Between a pipette's grip and the finger rest that swivels above it there is a 2.5 mm gap. This part fills it, carries the range's colour and gives the rest a clean face to turn on.

Take the grip's top face as zero. The frame's round journal, 20 mm in diameter, runs up through the gap. The grip is 12.38 mm in radius at its top, and the rest 12.45 mm at its foot. On the ejector's side a bar of the frame crosses the journal, from 7.3 to 9 mm off the axis, 16.2 mm wide and from 0.1 to 2.3 mm high; the part must not turn against it. An ejector moves past beyond that bar, so nothing may stand out there.

It is dropped on from above. Loads are only the rest's weight and rubbing. Expect skin and 70% ethanol. We build 50,000 a year.

A coloured PP moulding does this without paint, and PP stands the ethanol.

The bore is 20.2 mm, 0.1 mm clear of the journal all round, and the height is the full 2.5 mm. The outside starts and ends at the grip's 12.38 mm radius and swells by 0.35 mm at mid height. That crown hides small mismatches with the parts above and below, and gives the mould a natural parting line.

The ring is cut off straight at 7.2 mm from the axis, which leaves the ejector's side free. Its two ends stand 0.1 mm from the back of the frame's bar and overlap it by about 1 mm each, so it cannot turn. It still wraps about 270° of the journal. The opening is 14 mm wide, so the ring cannot slip off a 20 mm journal sideways.

The model, in CadQuery:

```python
"""Trim ring."""

import cadquery as cq

PLAY = 0.1
HANDLE_H = 78.5
HANDLE_R = 11.2
TAPER = 0.015
FLAT_X = (7.8, 7.2)
REST_Z = 81
JOURNAL_R = 10


def skin(z):
    return HANDLE_R + TAPER * z


r, h = skin(HANDLE_H), REST_Z - HANDLE_H
ring = (
    cq.Workplane("XZ")
    .moveTo(JOURNAL_R + PLAY, 0)
    .lineTo(r, 0)
    .spline([(r + 0.35, h / 2), (r, h)], includeCurrent=True)
    .lineTo(JOURNAL_R + PLAY, h)
    .close()
    .revolve(360, (0, 0, 0), (0, 1, 0))
)
flat = cq.Workplane("XY", origin=(FLAT_X[1], 0, 0)).box(
    20 - FLAT_X[1], 40, h, centered=(False, True, False)
)

result = ring.cut(flat)
```
